The crank of a laboratory rocker turns in this block, in two flanged ball bearings (8 x 22 x 7 mm, flange 25 x 1.5 mm). Measured from the crank's axis and the block's rear face, a steel chassis 3 mm thick lies 22.5 mm below, with 4.4 mm holes 10 mm to each side, 6 and 22 mm forward; ribs of the cover pass 23.5 mm above, and a coupling begins 32 mm forward, with 2.4 mm before it taken by bearing flange and clip. A link pushes and pulls on the crank 17 mm behind the rear face with up to 370 N, 3,000 blocks are needed a year, and both bearings must line up.

An overhung load wants the bearings far apart, so the block is 28 mm long, nearly all the room there is. The bearing centres are then 24 mm apart and the link 19 mm behind the rear one. That bearing carries 370 x (19 + 24) / 24 = 660 N, about half the usual static rating of its size.

One 22 mm bore runs right through, so both seats are cut in one pass and line up by themselves. The flanges stop the bearings at the end faces, and no inner shoulder is needed.

I mill it from 6061 aluminium, 30 mm wide and 45 mm high, which leaves 4 mm beside the bore. Four M4 threads, 9 mm deep, enter from the underside. They stand beside the bore's lowest point, where there is more metal above them.

CAD program (OpenSCAD, mm):

```openscad
// Bearing block. Its two bearings take the link's force; the gear motor gives only torque. Its y points down.
// The origin is on the crank's axis at the front face; z runs rearward, to the rear face at BLOCK_L.

$fn = 96;

BLOCK_W = 30;
BLOCK_H = 45;
BLOCK_L = 28;
BLOCK_TAP = 9;
BLOCK_SCREWS = [for (x = [-10, 10], z = [6, BLOCK_L - 6]) [x, z]];
MAIN_D = 22;
eps = 0.01;

// Turns children drawn in x and y to lie in x and z at that y; their height runs toward -y, which is up in the block.
module across(y) {
    translate([0, y, 0]) rotate([90, 0, 0]) children();
}

module block() {
    difference() {
        translate([-BLOCK_W / 2, -BLOCK_H / 2, 0]) cube([BLOCK_W, BLOCK_H, BLOCK_L]);
        translate([0, 0, -eps]) cylinder(d = MAIN_D, h = BLOCK_L + 2 * eps);
        across(BLOCK_H / 2) for (p = BLOCK_SCREWS) translate([p[0], p[1], -eps]) {  // M4
            cylinder(r = 2, h = BLOCK_TAP + eps);
            cylinder(r = 1.65, h = BLOCK_TAP + 2 + eps);
        }
    }
}

block();
```
